Along the hinged edge of a panelboard's flush door, a long member behind the steel trim stops the door and takes the screws that hold the trim shut. Datum: the screws' line at the member's mid-height, on the trim's back; x toward the hinge, depth backward.

- The door opening's edge is at x = 16. The door's edge is at 14.5, its back at depth 0.
- The opening runs from y = -375 to 379. The stops across its top and bottom end at x = -16.5 and reach y = ±403.
- Screws: 10-32 with heads 13.5 mm across and 3.2 high, at y = 352, 193 and -352. The shut door must clear them.
- They pull the member onto a fixed steel flange at depth 6.7, flat from x = -6 to 6.
- Two door hinges at y = ±277. Their moving arms, 41.3 mm wide, need the space from x = -5 outward; their fixed leaves, 90.5 mm wide, lie on the trim from x = 23.
- Another hinge's leaf begins at x = 44.5.
- 4,000 a year, indoors.

The screw heads have to disappear behind a flush door, so the member carries them in a groove. Its floor is 5.5 mm behind the trim's back, which puts a 3.2 mm head 2.3 mm below the door. The flat of the floor is about 13.7 mm wide, just enough for the 13.5 mm head. Its underside is at 6.7 mm and rests on the flange, so a push on a screw goes straight into the flange.

The lands beside the groove stop the door. The outer one runs to x = 44, which leaves 28 mm behind the trim for spot welds. A 6 mm lip stiffens the free edge.

The section is constant over 806 mm and has five bends, so 1.2 mm strip is punched flat and then roll formed. Six slots, 38.1 x 6.4 mm, are punched in the groove. Stepped notches let the hinges through: 43.5 mm wide for each arm, flaring to 49.5, then 96.5 mm for the leaf.

CAD program (FreeCAD, mm):

```python
"""Hinge side frame. Origin: on the screws' line at mid-height, on the trim's back; Z points forward, so depths are negative.
GROOVE_X, FRAME_OUT and the notches' places in X count from the door opening's middle, 148 mm from the origin."""

import math
import FreeCAD as App
import Part
from FreeCAD import Vector

FRAME_T = 1.2
FRAME_Y = -2
CLEAR_W = 264
FRAME_L = 806
FRAME_OUT = 192
FRAME_LIP = 6
GROOVE_X, GROOVE_W, GROOVE_DEEP, GROOVE_SLOPE = 148, 16.2, 5.5, 70
SLOT_L = 38.1
SLOT_W = 6.4
SLOT_YS = (87.5, 202, 349.5)
HINGE_W = 41.3
HINGE_PITCH = 554
EYE_W = 24
HINGE_YS = [FRAME_Y + HINGE_PITCH / 2, FRAME_Y - HINGE_PITCH / 2]
END_PLAY = 1.2  # what the gap in a hinge's fixed leaf has over the moving arm's width
LEAF_W = HINGE_W + END_PLAY + 2 * EYE_W
HINGE_WINDOW = (143, 43.5)  # notch in the frame for a hinge's moving arm: where it begins, and its length
LEAF_WINDOW = (170, LEAF_W + 6)  # the same for a leaf
WINDOW_FLARE_X, WINDOW_FLARE = 159.5, 3  # the arm's notch opens out on the frame's land
BOX_D = 146


def turned(vector, angle):
    return App.Rotation(Vector(0, 0, 1), angle).multVec(vector)


def traced(start, heading, moves):
    """Places and headings along a line of flats (a length) and bends (angle to the left, radius): a list for each move."""
    here, steps = Vector(start), []
    for move in moves:
        ahead = turned(Vector(1, 0, 0), heading)
        if isinstance(move, tuple):
            angle, radius = move
            centre = here + turned(ahead, math.copysign(90, angle)) * radius
            steps.append([(centre + turned(here - centre, a), heading + a) for a in (0, angle / 2, angle)])
        else:
            steps.append([(here, heading), (here + ahead * move, heading)])
        here, heading = steps[-1][-1]
    return steps


def formed(start, heading, moves, t):
    """Section of sheet t whose middle line makes these moves."""
    steps = [[[p + turned(Vector(0, side * t / 2, 0), h) for p, h in step] for side in (1, -1)] for step in traced(start, heading, moves)]
    left, right = [
        [(Part.LineSegment(*points) if len(points) == 2 else Part.Arc(*points)).toShape() for points in face]
        for face in zip(*steps)
    ]
    first = Part.makeLine(steps[0][1][0], steps[0][0][0])
    last = Part.makeLine(steps[-1][0][-1], steps[-1][1][-1])
    return Part.Face(Part.Wire([*left, last, *reversed(right), first]))


def folded(corners, t):
    """Section of sheet t whose middle line runs through the corners, each bent at an inner radius of t."""
    radius = 1.5 * t
    legs = [b - a for a, b in zip(corners, corners[1:])]
    headings = [math.degrees(math.atan2(leg.y, leg.x)) for leg in legs]
    turns = [(b - a + 180) % 360 - 180 for a, b in zip(headings, headings[1:])]
    setbacks = [0, *(radius * math.tan(math.radians(abs(a)) / 2) for a in turns), 0]
    moves = []
    for k, leg in enumerate(legs):
        moves += [leg.Length - setbacks[k] - setbacks[k + 1], *((a, radius) for a in turns[k:k + 1])]
    return formed(corners[0], headings[0], moves, t)


def along_y(section, y0, y1):
    """Solid from y0 to y1 of a section drawn in XY, stood up in XZ."""
    upright = section.rotated(Vector(0, 0, 0), Vector(1, 0, 0), 90)
    return upright.translated(Vector(0, y0, 0)).extrude(Vector(0, y1 - y0, 0))


def piercer(points, r):
    """Prism through the whole part, its upright edges rounded."""
    corners = [Vector(x, y, -2 * BOX_D) for x, y in points]
    prism = Part.Face(Part.makePolygon(corners + corners[:1])).extrude(Vector(0, 0, 4 * BOX_D))
    return prism.makeFillet(r, [e for e in prism.Edges if e.BoundBox.ZLength > 2 * BOX_D])


def slot(y):
    """Cutter for one slot along the groove's floor."""
    r, h = SLOT_W / 2, (SLOT_L - SLOT_W) / 2
    edges = [
        Part.makeLine(Vector(r, y - h, 0), Vector(r, y + h, 0)),
        Part.Arc(Vector(r, y + h, 0), Vector(0, y + h + r, 0), Vector(-r, y + h, 0)).toShape(),
        Part.makeLine(Vector(-r, y + h, 0), Vector(-r, y - h, 0)),
        Part.Arc(Vector(-r, y - h, 0), Vector(0, y - h - r, 0), Vector(r, y - h, 0)).toShape(),
    ]
    return Part.Face(Part.Wire(edges)).extrude(Vector(0, 0, -2 * GROOVE_DEEP))


def frame_line(side):
    land, floor = -FRAME_T / 2, -FRAME_T / 2 - GROOVE_DEEP
    mouth = GROOVE_W / 2 + GROOVE_DEEP / math.tan(math.radians(GROOVE_SLOPE))
    lip = (CLEAR_W + FRAME_T) / 2 - GROOVE_X
    line = [(lip, -FRAME_LIP), (lip, land), (-mouth, land), (-GROOVE_W / 2, floor), (GROOVE_W / 2, floor), (mouth, land), (FRAME_OUT - GROOVE_X, land)]
    return [Vector(side * x, z, 0) for x, z in line]


def hinge_window(y):
    """Corners of the stepped notch for one hinge."""
    narrow, wide = HINGE_WINDOW[1], HINGE_WINDOW[1] + 2 * WINDOW_FLARE
    steps = [HINGE_WINDOW, (WINDOW_FLARE_X, narrow), (WINDOW_FLARE_X + WINDOW_FLARE, wide), (LEAF_WINDOW[0], wide),
             LEAF_WINDOW, (FRAME_OUT + 2, LEAF_WINDOW[1])]
    return [(x - GROOVE_X, y + s * length / 2) for s in (1, -1) for x, length in steps[::s]]


side = 1
slot_shift = 0
windows = [y - FRAME_Y for y in HINGE_YS]

frame = along_y(folded(frame_line(side), FRAME_T), -FRAME_L / 2, FRAME_L / 2)
frame = frame.cut([slot(s * y + slot_shift) for y in SLOT_YS for s in (-1, 1)])
frame = frame.cut([piercer(hinge_window(y), FRAME_T / 2) for y in windows])

result = frame
Part.show(result)
```
